In a small electric glider, this cross-frame stands just ahead of the wing, holds the wing's front tab and lets the battery slide through. Heights z are from the thrust line: the shell's inside is an oval 77.3 mm wide, reaching 41.8 mm up and 33.6 mm down, with seam lips that leave 74.8 mm between them and a doubler on the belly, 42 mm wide and 0.85 mm high; a tray 46 mm wide and 3 mm thick has its top at z = −11 and carries packs 44 mm wide and up to 31 mm high, two 4.5 mm leads and cooling air pass near z = −22, and the tab, 19 × 8 mm, is centred at z = 28.5. The tab lifts with 133 N in the hardest turn and must sit without play upward; six frames are needed a year.

Everything this frame does lies in one plane, so it is a flat plate: 3 mm plywood, laser-cut and glued into the shell. Its flat sides pass between the seam lips, and its foot steps over the doubler.

The tab's socket is 19.3 × 8.3 mm. Its upper edge is at z = 32.5, level with the tab's top, so all the vertical play is below and lift can't shift the wing. Above the socket 9.2 mm of wood remains at the middle. As a simple beam it sees 133 × 19.3 / 8 = 321 N mm, or 7.6 MPa, which plywood carries easily.

The battery window is 46.1 mm wide and leaves 31.6 mm above the tray, 0.6 mm more than the tallest pack. A slot of 40 × 8.5 mm below it passes leads and air. Bridges of about 3.5 mm separate the three openings, so the frame stays a closed ring.

The model, in build123d:

```python
"""Wing former, drawn flat: the model's x runs across the fuselage, its y is the height z from the thrust line, and its thickness runs aft along z.

The functions for the shell's shape keep x aft, y to the right and z up.
"""

import math
from bisect import bisect
from build123d import *

FUSELAGE = [
    (51, 26.0, 26.0, 2.00, 26.0, 2.00),
    (100, 31.0, 31.6, 1.92, 30.0, 2.00),
    (160, 35.6, 37.6, 1.77, 33.2, 2.03),
    (220, 38.5, 41.5, 1.69, 34.3, 2.07),
    (257, 39.6, 42.8, 1.66, 34.5, 2.08),
    (316, 40.6, 43.0, 1.80, 34.5, 2.10),
    (380, 41.0, 40.3, 2.15, 34.5, 2.25),
    (440, 40.9, 36.5, 2.48, 34.5, 2.42),
    (506, 40.3, 32.0, 2.55, 34.5, 2.55),
    (573, 38.6, 26.8, 2.45, 34.0, 2.60),
    (640, 35.4, 22.0, 2.35, 31.6, 2.60),
    (700, 32.1, 18.6, 2.25, 27.6, 2.60),
    (767, 27.2, 15.6, 2.15, 22.0, 2.60),
    (820, 22.6, 13.6, 2.20, 17.4, 2.55),
    (869, 17.5, 12.0, 2.40, 13.0, 2.50),
    (905, 13.0, 11.0, 2.60, 10.2, 2.40),
    (960, 6.0, 9.0, 2.60, 6.5, 2.20),  # keel under the tailplane
]
BELLY = max(row[4] for row in FUSELAGE)
SHELL_WALL, LIP_HEIGHT, GLUE, SLIP = 0.85, 3, 0.1, 0.3  # glue line; play of what comes apart
RIB = 0.8
HATCH_WIDTH = 37
HATCH_FRAME = (2.5, 0.85)
BAY_FRONT = 256
TAB_WIDTH = 19
TAB_HEIGHT = 8
TAB_Z = 28.5
TAB_PLAY = 0.15
PLY = 3
FORMER_X = {"motor": 106, "nose": 137, "wing": BAY_FRONT - 4, "middle": 380, "rear": 556, "boom": 745}
TRAY_Z = -11
TRAY_HALF = 23
PORTAL_Z = -17.5
LEAD_WINDOW = (40, 8.5)
BATTERY_ROOM = 31.6


def curve(points, tangents=None):
    return Edge.make_spline([Vector(p) for p in points], tangents, parameters=list(range(len(points))), scale=False)


def fuselage_row(x):
    """The row at x, on a smooth curve through the given rows."""
    xs = [row[0] for row in FUSELAGE]
    k = min(max(bisect(xs, x) - 1, 0), len(xs) - 2)
    step = xs[k + 1] - xs[k]
    t = (x - xs[k]) / step

    def slope(j, i):
        rates = [(FUSELAGE[n + 1][i] - FUSELAGE[n][i]) / (xs[n + 1] - xs[n]) for n in (max(j - 1, 0), min(j, len(xs) - 2))]
        return step * sum(rates) / 2 if rates[0] * rates[1] > 0 else 0

    weights = ((1 + 2 * t) * (1 - t) ** 2, t * (1 - t) ** 2, t * t * (3 - 2 * t), t * t * (t - 1))
    return [sum(w * v for w, v in zip(weights, (FUSELAGE[k][i], slope(k, i), FUSELAGE[k + 1][i], slope(k + 1, i)))) for i in range(1, 6)]


def oval(x, side, inset):
    """Half width, height and fullness of the upper (1) or lower (-1) half section."""
    half, height, upper, depth, lower = fuselage_row(x)
    return (half - inset, height - inset, upper) if side > 0 else (half - inset, depth - inset, lower)


def half_width(x, z, inset=0.0):
    half, height, n = oval(x, 1 if z > 0 else -1, inset)
    return half * (1 - (abs(z) / height) ** n) ** (1 / n)


def arch(x, side, inset=0.0, start=0.0):
    """The half section from right to left, beginning at start above or below the seam."""
    half, height, n = oval(x, side, inset)
    first = math.atan2(start / height, half_width(x, side * start, inset) / half) if start else 0
    points = []
    for k in range(17):
        turn = first + (math.pi - 2 * first) * k / 16
        r = (abs(math.cos(turn)) ** n + abs(math.sin(turn)) ** n) ** (-1 / n)
        points.append((x, half * r * math.cos(turn), side * height * r * math.sin(turn)))
    return curve(points)


def former_blank(name, inset=0.0):
    """The fuselage's inside at a former, with flat sides that pass between the lips."""
    x = min((FORMER_X[name], FORMER_X[name] + PLY), key=lambda at: sum(oval(at, 1, 0)[:2]) + oval(at, -1, 0)[1])
    outline = Face(Wire([arch(x, side, SHELL_WALL + GLUE + inset) for side in (1, -1)]))
    with BuildSketch() as blank:
        add(Plane.YZ.offset(x).to_local_coords(outline))
        Rectangle(2 * half_width(x, LIP_HEIGHT, SHELL_WALL + 2 * GLUE + RIB), 100, mode=Mode.INTERSECT)
    return blank.sketch


with BuildPart() as former:
    with BuildSketch():
        add(former_blank("wing"))
        with Locations((0, -BELLY)):  # it steps over the hatch's doubler, and backs the belly where it lands
            Rectangle(HATCH_WIDTH + 2 * (HATCH_FRAME[0] + SLIP), 24, mode=Mode.SUBTRACT)
        add(former_blank("wing", HATCH_FRAME[1]))
        with Locations((0, TRAY_Z + (BATTERY_ROOM - PLY) / 2)):
            Rectangle(2 * TRAY_HALF + GLUE, BATTERY_ROOM + PLY, mode=Mode.SUBTRACT)
        with Locations((0, TAB_Z - TAB_PLAY)):  # socket of the wing's tab
            Rectangle(TAB_WIDTH + 2 * TAB_PLAY, TAB_HEIGHT + 2 * TAB_PLAY, mode=Mode.SUBTRACT)
        with Locations((0, PORTAL_Z - LEAD_WINDOW[1] / 2)):  # the controller's leads, and its cooling air
            SlotOverall(*LEAD_WINDOW, mode=Mode.SUBTRACT)
    extrude(amount=PLY)

result = former.part
```
